Design the screw stem that turns a quarter turn of a hand valve's drive collar into 1 mm of travel, pressing with up to 500 N on a bronze pivot 4 mm across. With the valve shut and heights measured from the pivot's top, the fixed bonnet of soft 316 has a Tr16 x 4 thread from 1.05 to 10.75 mm, a 16.5 mm relief up to 14.95 mm and an 8 mm guide bore up to 25.95 mm; the collar's socket starts at 26.25 mm, with 24 teeth of module 0.3 and 25 degree flanks, 6.75 to 7.85 mm across, ending at 31.45 mm, and two M4 set screws bear on the stem at 29.25 mm. It must not escape upward, sees at most 1.5 N m, and works greased and outside the gas for 5,000 cycles, with bakes at 120 °C; yearly need is 6,000.

Thrust, drive and retention all fall to this one piece. It is turned from 17-4PH bar bought already aged, so no later hardening can distort the thread. A hard thread is also less likely to gall in the soft 316 bonnet.

The threaded part is 12 mm long and keeps about 9 mm engaged when the stem has risen. Everything above it is at most 7.95 mm across, so the stem enters from below, and its 16 mm thread cannot pass the 8 mm guide.

The shank runs in that guide with 0.05 mm of clearance. Above it the teeth are hobbed, 7.8 mm across and 6.45 mm at the root. A 6.3 mm neck, 5 mm long, lets the hob run out. It is the weakest section: 1.5 N m gives 16 x 1,500/(π x 6.3³) = 31 MPa.

The teeth end 0.45 mm short of the collar's, which leaves room to set its height.

The model, in build123d:

```python
"""Stem."""

from math import cos, degrees, pi, radians, sin, tan
from build123d import *

EDGE = 0.3
FIT = 0.05
STEM_THREAD = 16
STEM_D, STEM_H, STEM_THREAD_TOP, STEM_ROOT, STEM_LEAD_IN = 8, 31, 12, 11.5, 0.5
STEM_NECK_D, STEM_NECK_Z, SERRATION_Z = 6.3, 21.2, 26.2
TEETH, MODULE, FLANK_ANGLE = 24, 0.3, 25
PITCH_D = MODULE * TEETH
SERRATION_D, SERRATION_ROOT, SERRATION_BORE = (PITCH_D + k * MODULE for k in (2, -2.5, -1.5))


def polar(radius, angle):
    return radius * cos(radians(angle)), radius * sin(radians(angle))


def section(*points):
    """Half section of a round piece, from (diameter, z) corners."""
    return Plane.XZ * Face(Wire.make_polygon([(d / 2, z) for d, z in points]))


def serration(root_d, tip_d, play=0):
    """Corners of the teeth by which the collar drives the stem."""
    flank = [(d / 2, degrees((pi * MODULE / 2 + play - (d - PITCH_D) * tan(radians(FLANK_ANGLE))) / PITCH_D))
             for d in (root_d, tip_d)]
    return [polar(radius, 360 * i / TEETH - way * half) for i in range(TEETH) for way in (1, -1) for radius, half in flank[::way]]


shank = STEM_D - FIT
with BuildPart() as stem:
    revolve(section(
        (0, 0), (STEM_ROOT, 0), (STEM_THREAD, STEM_LEAD_IN), (STEM_THREAD, STEM_THREAD_TOP - STEM_LEAD_IN),
        (STEM_ROOT, STEM_THREAD_TOP), (shank, STEM_THREAD_TOP), (shank, STEM_NECK_Z), (STEM_NECK_D, STEM_NECK_Z),
        (STEM_NECK_D, SERRATION_Z), (0, SERRATION_Z)))
    with BuildSketch(Plane.XY.offset(SERRATION_Z)):
        Polygon(*serration(SERRATION_ROOT, SERRATION_D), align=None)
    extrude(amount=STEM_H - SERRATION_Z)
    revolve(section((STEM_D - 2 * EDGE, STEM_H), (STEM_D, STEM_H), (STEM_D, STEM_H - EDGE)), mode=Mode.SUBTRACT)

result = stem.part
```
